This is the lower arm of a welding robot; it joins the shoulder reducer to the elbow reducer. Three are needed a year.

Datum: shoulder axis, in the plane of the reducers' output faces.
- Shoulder output: 222 mm diameter, sixteen M16 on a 170 mm circle.
- Elbow output: 1,095 mm along the arm, in the same plane and facing the same way, 160 mm diameter, twelve M12 on a 124 mm circle.
- Round both outputs the reducers' cases, which don't turn with the arm, reach to 4 mm from the datum plane.
- Both are screwed on from the far side, over 5 mm steel rings of 204 and 146 mm diameter.
- A hose strap is screwed on with two M8, 455 and 505 mm along the arm, on a face 130 mm from the datum plane on the far side.
- Eight motor and signal leads, a bundle of about 35 mm, run protected from shoulder to elbow and must be reachable for tying.
- Bending about the shoulder axis: 3.7 kN·m rated, 7.8 kN·m peak.
- A level must seat repeatably on the arm.
- Indoors, weld spatter.

The leads want a tunnel and the moment wants a closed section, so the arm is a hollow box. Three a year suit a sand casting in A356: the pattern is cheap, and the box needs no welding. Walls are 14 mm, with draft from a parting along the middle.

Each reducer sits in a 3 mm deep register on a 26 mm web. A pocket from the far side lets the screws and their steel rings in. Two windows of about 110 x 64 mm, at 225 and 925 mm on the far side, let the leads in and out. In the wall opposite each window, two 9 mm holes take the ties.

At the lower window the box is about 242 x 128 mm, with a section modulus near 0.5 × 10⁶ mm³. The peak moment gives 7.8 × 10⁶ / 0.5 × 10⁶ = 16 MPa, which is low, so the arm stays stiff. The strap's pad is milled and carries two reamed 8 mm seats for the level.

The part in build123d (millimetres):

```python
"""Link arm. The origin is on the shoulder axis, 142 mm from the datum plane: the reducers' output faces lie at y = -142. The arm runs along +z, and its far side looks toward -y."""

import functools
import math
from bisect import bisect
from collections import namedtuple
from itertools import accumulate
from build123d import *

LINK = 1095
PITCH = {3: 0.5, 4: 0.7, 5: 0.8, 6: 1, 8: 1.25, 10: 1.5, 12: 1.75, 16: 2, 20: 2.5}
CLEAR = {3: 3.4, 4: 4.5, 5: 5.5, 6: 6.6, 8: 9, 10: 11, 12: 13.5, 16: 17.5, 20: 22}
LEAD = 0.5
STOCK = 3
Reducer = namedtuple("Reducer", "d spigot out back flange high case_bolts out_bolts bore")
RED2 = Reducer(295, 246, 222, 84, 40, 58, (271, 12, 12), (170, 16, 16), 40)
RED3 = Reducer(221, 182, 160, 52, 27, 42, (202, 16, 10), (124, 12, 12), 36)
COLUMN_FACE = -84
HUB_FACE, LINK_MID, LINK_WALL, HUB_WEB = COLUMN_FACE - RED2.high, -196, 14, 26
LINK_ROWS = [(-158, -158, 158, -50, 52, 5, 0), (30, -155, 155, -50, 56, 5, 0), (170, -128, 128, -52, 64, 4.5, 0), (330, -108, 108, -80, 70, 4, 0),
             (560, -98, 98, -80, 68, 4, 0), (820, -96, 96, -72, 62, 4, 0), (960, -104, 104, -51, 56, 4.5, 0), (1075, -117, 117, -50, 48, 5, 0), (1213, -118, 118, -50, 44, 5, 0)]
LINK_ROOM, LINK_WINDOWS, LINK_WINDOW, PAD_BOLTS = 1050, (225, 925), (114, 68), [(0, -25), (0, 25)]
GAUGE_SEAT = (8, 9)  # reamed seats for the level: diameter and depth
UP = (Align.CENTER, Align.CENTER, Align.MIN)
DOWN = (Align.CENTER, Align.CENTER, Align.MAX)
FLIP = Rot(180, 0, 0)
CUT = Mode.SUBTRACT


def polar(r, angle):
    return r * math.cos(math.radians(angle)), r * math.sin(math.radians(angle))


def facing(way, x=0, y=0, z=0):
    """A place at x, y, z whose z axis points that way."""
    across, normal = {"+X": ((0, 1, 0), (1, 0, 0)), "-X": ((0, 1, 0), (-1, 0, 0)), "+Y": ((1, 0, 0), (0, 1, 0)),
                      "-Y": ((1, 0, 0), (0, -1, 0)), "+Z": ((1, 0, 0), (0, 0, 1)), "-Z": ((1, 0, 0), (0, 0, -1))}[way]
    return Plane((x, y, z), across, normal).location


def spots(points, at=Pos()):
    return [at * Pos(*p) for p in points]


def circle_of(bolts, at=Pos()):
    """The places on a bolt circle (diameter, count, ...), half a step off the x axis."""
    return spots([polar(bolts[0] / 2, (k + 0.5) * 360 / bolts[1]) for k in range(bolts[1])], at)


def disc(d, z0, z1, at=Pos(), mode=Mode.ADD):
    with Locations(at * Pos(0, 0, z0)):
        Cylinder(d / 2, z1 - z0, align=UP, mode=mode)


def cone(d0, d1, z0, z1, at=Pos(), mode=Mode.ADD):
    with Locations(at * Pos(0, 0, z0)):
        Cone(d0 / 2, d1 / 2, z1 - z0, align=UP, mode=mode)


def holes(places, d, depth):
    """Holes that go down from each place."""
    with Locations(*places):
        Cylinder(d / 2, depth, align=DOWN, mode=CUT)


def tapped(places, size, depth):
    """Blind threads, drilled three pitches deeper."""
    core, end = size - PITCH[size], -depth - 3 * PITCH[size]
    with BuildPart() as hole:
        turned([(0, 0), (size, 0), (size, -depth), (core, -depth), (core, end), (0, end)])
    with Locations(*places):
        add(hole.part, mode=CUT)


def machined(cuts):
    """Faces and seats of a casting: (place, diameter faced, diameter of the seat, its depth). Seats have a lead-in."""
    with BuildPart() as waste:
        for at, face, d, depth in cuts:
            if face:
                disc(face, 0, 2 * STOCK, at)
            if d:
                turned([(0, -depth), (d, -depth), (d, -LEAD), (d + 2 * LEAD, 0), (0, 0)], at)
    add(waste.part, mode=CUT)


def outline(points, radius=0):
    """A closed polygon as a sketch, its corners rounded."""
    with BuildSketch() as sketch:
        with BuildLine():
            Polyline(*points, close=True)
        make_face()
        if radius:
            fillet(sketch.vertices(), radius)
    return sketch.sketch


def oblong(w, h, r, x=0, y=0):
    with BuildSketch() as sketch:
        with Locations((x, y)):
            RectangleRounded(w, h, r)
    return sketch.sketch


def turned(points, at=Pos(), mode=Mode.ADD):
    """Revolves (diameter, z) points about the z axis of a place."""
    revolve(at * (Plane.XZ * outline([(d / 2, z) for d, z in points])), Axis(at.position, Plane(at).z_dir), mode=mode)


def section(x, y0, y1, z0, z1, n, mid, slope, side):
    """The outline across X at x: y0 to y1 wide at height mid, z0 to z1 high. n: 2 an ellipse, 3 full, 6 nearly square; (above, below) if they differ. Both halves lean in from mid by slope, the draft."""
    y, half, edges = (y0 + y1) / 2, (y1 - y0) / 2, []
    for high, power in zip((z1 - mid, z0 - mid), n if isinstance(n, tuple) else (n, n)):
        if abs(high) < 1e-6:
            edges.append(Edge.make_line((x, y1, mid), (x, y0, mid)))
            continue
        lean = min(slope * abs(high), 0.6 * half)
        turns = [k * math.pi / 400 for k in range(401)]
        rise = [abs(math.sin(t)) ** (2 / power) if 0 < k < 400 else 0 for k, t in enumerate(turns)]
        fine = [Vector(x, y + (half - lean * r) * math.copysign(abs(math.cos(t)) ** (2 / power), math.cos(t)), mid + high * r) for t, r in zip(turns, rise)]
        run = [0, *accumulate((b - a).length for a, b in zip(fine, fine[1:]))]
        spots = [(bisect(run, s := run[-1] * k / 12) - 1, s) for k in range(1, 12)]
        points = [fine[0], *(fine[i] + (fine[i + 1] - fine[i]) * ((s - run[i]) / (run[i + 1] - run[i])) for i, s in spots), fine[-1]]
        ways = [Vector(0, -lean, way * high).normalized() * (run[-1] / 12) for way in (1, -1)]
        edges.append(Edge.make_spline(points, ways, parameters=list(range(13)), scale=False))
    return Wire([edges[side < 0], Edge.make_line((x, y0, mid), (x, y1, mid))] if side else edges)


def rounded(s, depth, how):
    """Rows that close the end s over depth: a "dome", a barrel about "y" or "z" (which narrows at its tip, for draft), or "flat" with an edge of that radius."""
    x, y0, y1, z0, z1, n, mid = s
    y, out = (y0 + y1) / 2, []
    for f in (0.12, 0.2, 0.3, 0.4, 0.5, 0.6, 0.7, 0.8, 0.87, 0.93, 0.97, 0.99, 1):
        fy, fz = {"dome": (f, f), "y": (1, f), "z": (f, 1 - (1 - f) ** 4 * 1.3), "flat": (1, 1)}[how]
        edge = abs(depth) * (1 - f) * (how == "flat")
        out.append((x + depth * (1 - math.sqrt(1 - f * f)), y + (y0 - y) * fy + edge, y + (y1 - y) * fy - edge, mid + (z0 - mid) * fz + edge, mid + (z1 - mid) * fz - edge, n, mid))
    return out


def even(rows):
    """Rows at even steps, on curves that pass through the given ones and never overshoot them: a loft through uneven sections bulges."""
    flat = [(*r[:5], *(r[5] if isinstance(r[5], tuple) else (r[5], r[5])), r[6]) for r in rows]
    steps = [math.hypot(b[0] - a[0], max(abs(v - u) for u, v in zip(a[1:5], b[1:5]))) for a, b in zip(flat, flat[1:])]
    rates = [[(v - u) / h for u, v in zip(a, b)] for a, b, h in zip(flat, flat[1:], steps)]
    slopes = [rates[0], *([2 * p * q / (p + q) if p * q > 0 else 0 for p, q in zip(a, b)] for a, b in zip(rates, rates[1:])), rates[-1]]
    out, count = [], min(max(round(sum(steps) / 15), 20), 40)
    for i in range(count):
        s, k = i * sum(steps) / (count - 1), 0
        while k < len(steps) - 1 and s > steps[k]:
            s, k = s - steps[k], k + 1
        t, h = s / steps[k], steps[k]
        r = [(1 + 2 * t) * (1 - t) ** 2 * a + t * (1 - t) ** 2 * h * p + t * t * (3 - 2 * t) * b + t * t * (t - 1) * h * q for a, b, p, q in zip(flat[k], flat[k + 1], slopes[k], slopes[k + 1])]
        out.append((*r[:5], (r[5], r[6]), r[7]))
    return out


def laid(rows, wall, start, end, past):
    rows = [(*r[:5], r[5] if len(r) > 5 else 2.5, r[6] if len(r) > 6 else (r[3] + r[4]) / 2) for r in rows]
    if wall:
        slope = lambda k, i: (rows[min(k + 1, len(rows) - 1)][i] - rows[max(k - 1, 0)][i]) / (rows[min(k + 1, len(rows) - 1)][0] - rows[max(k - 1, 0)][0])
        rows = [(r[0], *(r[i] + wall * math.hypot(1, slope(k, i)) * (1 if i % 2 else -1) for i in range(1, 5)), *r[5:]) for k, r in enumerate(rows)]
    for way, how in ((1, start), (-1, end)):
        first, rest = (rows[0], rows[1:]) if way > 0 else (rows[-1], rows[-2::-1])
        first = (first[0] + way * (wall if how else -past * bool(wall)), *first[1:])
        rows = ((rounded(first, way * max(how[0] - wall, 1), how[1]) if how else [first]) + rest)[::way]
    return even(rows)


def body(rows, wall=0.0, start=None, end=None, side=0, past=1.0, draft=1.5, at=Plane.XY):
    """A smooth solid along X through rows (x, y0, y1, z0, z1, n, mid); n and mid may be left off; mid = z0 (a flat bottom) is for solid bodies with square or dome ends only.
    start, end: (depth, "dome", "y", "z" or "flat") closes that end inside the first or last x, round or with an edge radius, and the next row lies further in than depth; None cuts it square and leaves it open.
    With wall: the room inside, which runs past an open end. side: 1 or -1 gives only what lies above or below mid; a room then reaches 1 past it, so that a half shell is the one less the other. at: where X, Y and Z lie."""
    rows = [(*r[:6], r[6] - side * bool(wall)) for r in laid(rows, wall, start, end, past)]
    near = [(rows[max(k - 1, 0)], rows[min(k + 1, len(rows) - 1)]) for k in range(len(rows))]
    steep = [min(math.hypot(1, max(abs(b[1] - a[1]), abs(b[2] - a[2])) / (b[0] - a[0])), 4) for a, b in near]
    return Solid.make_loft([at * section(*r, math.tan(math.radians(draft)) * s, side) for r, s in zip(rows, steep)])


LINK_PLANE = Plane((0, LINK_MID, 0), (0, 0, 1), (0, -1, 0))
LINK_HUBS = [(facing("+Y", 0, HUB_FACE + 3, z), red) for z, red in ((0, RED2), (LINK, RED3))]
LINK_PAD = facing("-Y", 0, LINK_MID - 76, 480)
LINK_GAUGE = spots([(-34, 0), (34, 0)], LINK_PAD)  # for a level
LINK_CUTS = ([(at, red.d + 6, red.out, 3) for at, red in LINK_HUBS] + [(LINK_PAD, 96, 0, 0)]
             + [(at * Pos(0, 0, -3 - HUB_WEB) * FLIP, red.out - 12, 0, 0) for at, red in LINK_HUBS])


@functools.cache
def link_body():
    with BuildPart() as part:
        add(body(LINK_ROWS, start=(158, "z"), end=(118, "z"), at=LINK_PLANE))
        for at, red in LINK_HUBS:
            cone(red.d, red.d - 4, -40, STOCK, at)
        cone(100, 88, -30, STOCK, LINK_PAD)
    return part.part


@functools.cache
def link_room():
    rows = [*LINK_ROWS[:7], (LINK_ROOM, *LINK_ROWS[7][1:])]
    with BuildPart() as part:
        add(body(rows, LINK_WALL, start=(158, "z"), past=0, at=LINK_PLANE))
        disc(RED2.d - 2 * LINK_WALL + 6, -57, STOCK - LINK_WALL, LINK_HUBS[0][0])
        for at, red in LINK_HUBS:
            disc(red.out + 1.5 * LINK_WALL, -140, 0, at, CUT)
            cone(red.out - 8, red.out - 2, -140, -3 - HUB_WEB - STOCK, at)  # recess for the screw heads
        for z in LINK_WINDOWS:
            extrude(facing("-Y", 0, LINK_MID, z) * oblong(*LINK_WINDOW, 31), 110, taper=2)
    return part.part


with BuildPart() as part:
    add(link_body())
    add(link_room(), mode=CUT)
    machined(LINK_CUTS)
    holes([facing("-Y", x, LINK_MID, z) for x in (-18, 18) for z in LINK_WINDOWS], CLEAR[8], 90)  # for the harness ties, which aren't drawn
    for at, red in LINK_HUBS:
        holes(circle_of(red.out_bolts, at), CLEAR[red.out_bolts[2]], HUB_WEB + 4)
    tapped(spots(PAD_BOLTS, LINK_PAD), 8, 15)
    holes(LINK_GAUGE, *GAUGE_SEAT)

result = part.part
```
